The robot's hand turns on a hollow shaft, and this part holds the shaft's bearing at the end of the forearm. All depths are measured down from the wrist servo's output face, on the common axis.

- Bearing: 6802, 15 x 24 x 5 mm, from 48.5 to 53.5 mm. Above it the shaft is 16.5 mm thick.
- A 3 mm pin sticks out of the shaft to a radius of 11 mm, 27 mm down. It must be stopped 123 degrees each way, at up to 1.5 N m.
- Two flat plates, 20 mm apart inside, come down to 36.5 mm. Their 3.4 mm holes lie at 32 mm, 12.5 mm either side of the axis. A window in each, 16 mm wide and reaching down to 30 mm, lets the pin sweep past.
- The forearm's cover is held by four M3 screws, a quarter turn apart, at 43 mm. Its inside is at least 39 x 46 mm, but for a boss at each screw, which ends 19 mm from the axis; its floor lies at 61 mm.

The hand and its load weigh 0.8 kg. One design should serve both hands; 200 a year.

A bearing seat sets the process: this is a turned part, in 6061 aluminium, with seat, groove and outside cut in one chucking so that they run true. The body is 38 mm across and 20 mm long, and fits inside the cover's walls with 0.5 mm a side; the four bosses bear on it.

The bearing goes in from below against a shoulder, into a 24 mm M7 seat. A circlip in a 25.2 mm groove keeps it there. Above, a 17.5 mm bore clears the shaft by 0.5 mm all round.

The top 12 mm are milled to a tenon 20 mm thick, which fills the gap between the plates and takes their M3 screws. Its upper 4 mm are milled away again, except for one lug. The pin meets the lug 123 degrees to each side with 1,500 / 9.9 = 150 N. As the stops are symmetrical, left and right hands share the part.

M3 threads, drilled crosswise 43 mm down, take the cover's screws. They sit above the bearing, where the wall is 10 mm thick.

The model, in FreeCAD:

```python
"""Wrist housing. z points up and starts at the elbow's axis; the wrist servo's output face lies at z = -185."""

import math

import FreeCAD as App
import Part
from FreeCAD import Vector

BEARING_6802 = (15, 17.9, 24, 5)
TIGHT = 0.01
CLIP_SLOT = 1.3
BORE_CLIP = (25.2, 2.8)  # the groove of DIN 472, 24 x 1.2; width of a ring without inward lugs
LEAD = 0.5  # lead-in chamfers
STOP_OVERRUN = 3
WRIST_RANGE = (-90, 120)
BLOCK = (20, 32, 28)
TENON_Z = -210
WRIST_HOUSING = (38, -222, -242)
TENON_HOLES = (-12.5, 12.5)
WRIST_SCREW_Z = -228
WRIST_PIN = (3, 6)
WRIST_LUG_Z = -214
WRIST_TRAVEL = 2 * (WRIST_RANGE[1] + STOP_OVERRUN)  # alike both ways, so that one housing serves both hands
WRIST_BEARING_Z = -238.5
WRIST_BORE = 17.5
UP, BACK, LEFT = Vector(0, 0, 1), Vector(0, 1, 0), Vector(1, 0, 0)


def hole(d, place, way, depth):
    """A hole's cylinder, which runs from the place against way."""
    return Part.makeCylinder(d / 2, depth, place, way * -1)


def section(points):
    """A turned piece's half section (radius, z), ready to revolve."""
    return Part.Face(Part.makePolygon([Vector(r, 0, z) for r, z in points + points[:1]]))


TENON_SCREW_Z = WRIST_LUG_Z - 3
WRIST_R = WRIST_HOUSING[0] / 2
WRIST_SEAT_R = (BEARING_6802[2] - TIGHT) / 2
WRIST_SEAT_TOP = WRIST_BEARING_Z + BEARING_6802[3]
WRIST_HOUSING_PROFILE = [(BEARING_6802[2] / 2 + LEAD, WRIST_HOUSING[2]), (WRIST_R - LEAD, WRIST_HOUSING[2]), (WRIST_R, WRIST_HOUSING[2] + LEAD), (WRIST_R, TENON_Z), (WRIST_BORE / 2, TENON_Z),
                         (WRIST_BORE / 2, WRIST_SEAT_TOP + 1), (10.5, WRIST_SEAT_TOP + 1), (10.5, WRIST_SEAT_TOP), (WRIST_SEAT_R, WRIST_SEAT_TOP), (WRIST_SEAT_R, WRIST_HOUSING[2] + LEAD)]

housing = section(WRIST_HOUSING_PROFILE).revolve(Vector(0, 0, 0), UP, 360)  # 24 M7 for a 6802 bearing
housing = housing.cut(hole(BORE_CLIP[0], Vector(0, 0, WRIST_BEARING_Z), UP, CLIP_SLOT))

for x in (-BLOCK[0] / 2 - 20, BLOCK[0] / 2):  # a tenon between the links
    housing = housing.cut(Part.makeBox(20, 50, 20, Vector(x, -25, WRIST_HOUSING[1])))

# the stop pin's way; what stays is its lug
slope = math.radians(WRIST_TRAVEL / 2 - 90)
tip_y = -WRIST_PIN[0] / 2 / math.cos(slope)
reach = WRIST_R + 1
side_y = tip_y - reach * math.tan(slope)
border = [(0, tip_y), (reach, side_y), (reach, reach), (-reach, reach), (-reach, side_y), (0, tip_y)]
pin_way = Part.Face(Part.makePolygon([Vector(x, y, WRIST_LUG_Z) for x, y in border]))
housing = housing.cut(pin_way.extrude(UP * (TENON_Z - WRIST_LUG_Z)))

for y in TENON_HOLES:
    housing = housing.cut(hole(3, Vector(BLOCK[0] / 2, y, TENON_SCREW_Z), LEFT, BLOCK[0]))
for way in (BACK, LEFT):
    housing = housing.cut(hole(3, way * reach + UP * WRIST_SCREW_Z, way, 2 * reach))

result = housing.removeSplitter()
Part.show(result)
```
